A servo motor's rotor turns on this part at up to 4,500 rpm, with 3.8 Nm at peak, 245 N of belt pull at the tip and 98 N of thrust. Counted rearward from the mounting face, whose centring pilot stands out to -3 mm, the tip lies at -30 mm and takes a pulley of 14 mm bore with a 5 x 5 x 20 mm key and an M4 screw in the end; a 6202 bearing (15 mm bore) sits from 0 to 11 mm, two rotor cores with 17 mm bores and keyways for a 3 x 3 x 45 mm key from 20 to 66 mm, and a 6001 bearing (12 mm bore) from 75 to 83 mm. Behind that it passes a 9 mm hole and carries an encoder hub of 8 mm bore up to 105 mm, clamped by set screws 3 mm from the end, whose angle must match the keys; 20,000 are made a year.

The pulley's keyway decides the strength. At its inner end the belt's moment is 245 N x 23 mm = 5.6 Nm, and even counted as an 11 mm round the shaft sees only 43 MPa in bending, so plain C45 will do. It is turned from bar and its seats are ground between centres. Both ends hold a 60° centre for that. In a 90° cone the centre would stand on its point, so the stub has a 60° cone 3 mm wide with a 1.25 mm hole 3 mm deep in its middle. A 0.3 mm chamfer on the M4 hole would leave the centre on the thread's edge, so the hole has a 60° cone that opens from 4.3 to 6.7 mm, with a 4.3 mm recess below it down to 3.2 mm from the tip. The centre thus clears the thread, of which 11.8 mm remain for the pulley's screw.

The diameters fall away on both sides of a 19 mm collar, so everything slides on from its own end. The collar stops the front bearing on one side and the cores on the other. Behind the cores a 15.5 mm neck lets them pass and gives the rear bearing a shoulder. The journals are 0.008 mm over the bearings' bores, and the core seat is 0.02 mm over, for press fits. Both keyways and the flat for the set screw lie in one line, so one milling set-up cuts them and fixes the encoder's angle to the magnets.

The part in CadQuery (millimetres):

```python
"""Shaft."""

import math
import cadquery as cq

pilot_h = 3
lead_in = 0.5
front_bearing, rear_bearing = (15, 35, 11), (12, 28, 8)
front_bearing_at, rear_bearing_at = 0, 75
journal_grip = 0.008
shaft_d, shaft_out = 13.995, 30
shoulder_at, shoulder_lead = -pilot_h - 1, (0.1, 0.4)  # a hub that is pushed home stays 1 clear of the pilot
key_w, key_l, key_depth, key_from_tip = 5, 20, 3, 3
core_key_w, core_key_l, core_key_depth = 3, 45, 1.8  # DIN 6885 A; it leads both rotor cores onto their seat, and fills their keyways for balance
key_grip = 0.02  # P9, so that the keys sit tight
end_thread, end_pitch, end_thread_l, end_drill_l = 4, 0.7, 15, 19
collar_d, core_seat_d, neck_d, stub_d, stub_end = 19, 17.02, 15.5, 7.99, 105
flat_r, flat_l, centre_d = 3.5, 6, 3  # the stub's flat lies in line with both keyways
centre_hole_d, centre_hole_l = 1.25, 3  # keeps the grinding centre's point free in the stub's 60 deg cone
tip_centre_d, tip_recess_d, tip_recess_l = 6.7, 4.3, 3.2  # a 60 deg cone at the M4 hole's mouth, and a recess that keeps the centre off the thread
stack_at = 20
lamination_t = 0.5
laminations = 92
stack_l = laminations * lamination_t


def tan(angle):
    return math.tan(math.radians(angle))


def turned(*profile):
    """Revolves a profile of (radius, z) about Z."""
    return cq.Workplane("XZ").polyline(profile).close().revolve(360, (0, 0), (0, 1))


ring_at = front_bearing_at + front_bearing[2]
stack_middle = stack_at + stack_l / 2
key_middle = key_from_tip + key_l / 2 - shaft_out
keyways = [(shaft_d, key_middle, key_l, key_w - key_grip, key_depth), (core_seat_d, stack_middle, core_key_l, core_key_w - key_grip, core_key_depth)]
rear_journal_end = rear_bearing_at + rear_bearing[2] + 0.5
shaft_steps = [(shaft_d, -shaft_out, shoulder_at), (front_bearing[0] + journal_grip, shoulder_at, ring_at), (collar_d, ring_at, stack_at),
               (core_seat_d, stack_at, stack_at + stack_l), (neck_d, stack_at + stack_l, rear_bearing_at),
               (rear_bearing[0] + journal_grip, rear_bearing_at, rear_journal_end), (stub_d, rear_journal_end, stub_end)]


def shaft_profile():
    """(radius, z) from tip to stub; each step has a lead-in on the end that faces away from the collar."""
    points = []
    for d, z0, z1 in shaft_steps:
        r, (c, length) = d / 2, {-shaft_out: (lead_in, lead_in), shoulder_at: shoulder_lead}.get(z0, (0.3, 0.3))
        points += [(r - c, z0), (r, z0 + length)] if z0 < ring_at else [(r, z0)]
        points += [(r, z1 - length), (r - c, z1)] if z1 > stack_at else [(r, z1)]
    return points


r, core_r, centre_hole_r = end_thread / 2, (end_thread - end_pitch) / 2, centre_hole_d / 2
shaft = turned((0, -shaft_out), *shaft_profile(), (centre_d / 2, stub_end), (centre_hole_r, stub_end - (centre_d / 2 - centre_hole_r) / tan(30)),
               (centre_hole_r, stub_end - centre_hole_l), (0, stub_end - centre_hole_l - centre_hole_r / tan(59)))
hole = [(0, 0), (tip_centre_d / 2, 0), (tip_recess_d / 2, (tip_centre_d - tip_recess_d) / 2 / tan(30)), (tip_recess_d / 2, tip_recess_l),
        (r, tip_recess_l), (r, end_thread_l), (core_r, end_thread_l), (core_r, end_drill_l - core_r / tan(59)), (0, end_drill_l)]
shaft = shaft.cut(turned(*[(x, z - shaft_out) for x, z in hole]))
for d, middle, length, width, depth in keyways:
    keyway = cq.Workplane("YZ", origin=(d / 2 - depth, 0, middle)).slot2D(length, width, 90).extrude(depth)
    shaft = shaft.cut(keyway)
flat = cq.Workplane("XY", origin=(flat_r, 0, stub_end - flat_l)).box(stub_d, stub_d, flat_l, centered=(False, True, False))
shaft = shaft.cut(flat)

result = shaft
```
